A heavy woodworking machine stands on M16 levelling screws, and each screw needs something between its flat end and the workshop's concrete floor. The underside of the machine's foot plate is 25 mm above the floor. The piece must fit in that gap with room to slide it in and turn the screw. It has to stay centred under the screw while the screw is turned and while the machine shakes. One screw carries up to 8 kN when its neighbours bear badly. Keep the pressure on the concrete below 2 MPa. Floors are dusty and sometimes mopped. We need 900 a year.

The floor pressure sets the diameter. A 90 mm disc has 6,360 mm², so 8 kN presses with 1.3 MPa.

It is 14 mm high, which leaves 11 mm under the foot plate. A recess 17 mm wide and 4 mm deep takes the M16 screw with 0.5 mm of play all round, so the screw turns freely but the pad can't walk away. Below the recess 10 mm of steel remain to spread the load. The screw's end is chamfered down to the core of its thread, which leaves a flat about 13.5 mm wide, or 143 mm². Under it the pressure is 8,000 / 143 = 56 MPa, well within S235.

A round pad with one recess is a lathe job: turn, bore, chamfer and part off from bar. The 3 mm chamfer takes the sharp upper edge away. Zinc plating stands up to the wet floor. The seat is flat, so the pad suits level floors and doesn't swivel to follow a slope.

The model, in CadQuery:

```python
"""Levelling pad."""

import cadquery as cq

PAD_D, PAD_H, PAD_FLOOR, PAD_SEAT, PAD_EDGE = 90, 14, 10, 17, 3

result = (
    cq.Workplane("XY")
    .circle(PAD_D / 2)
    .extrude(PAD_H)
    .faces(">Z")
    .edges()
    .chamfer(PAD_EDGE)
    .faces(">Z")
    .workplane()
    .hole(PAD_SEAT, PAD_H - PAD_FLOOR)
)
```
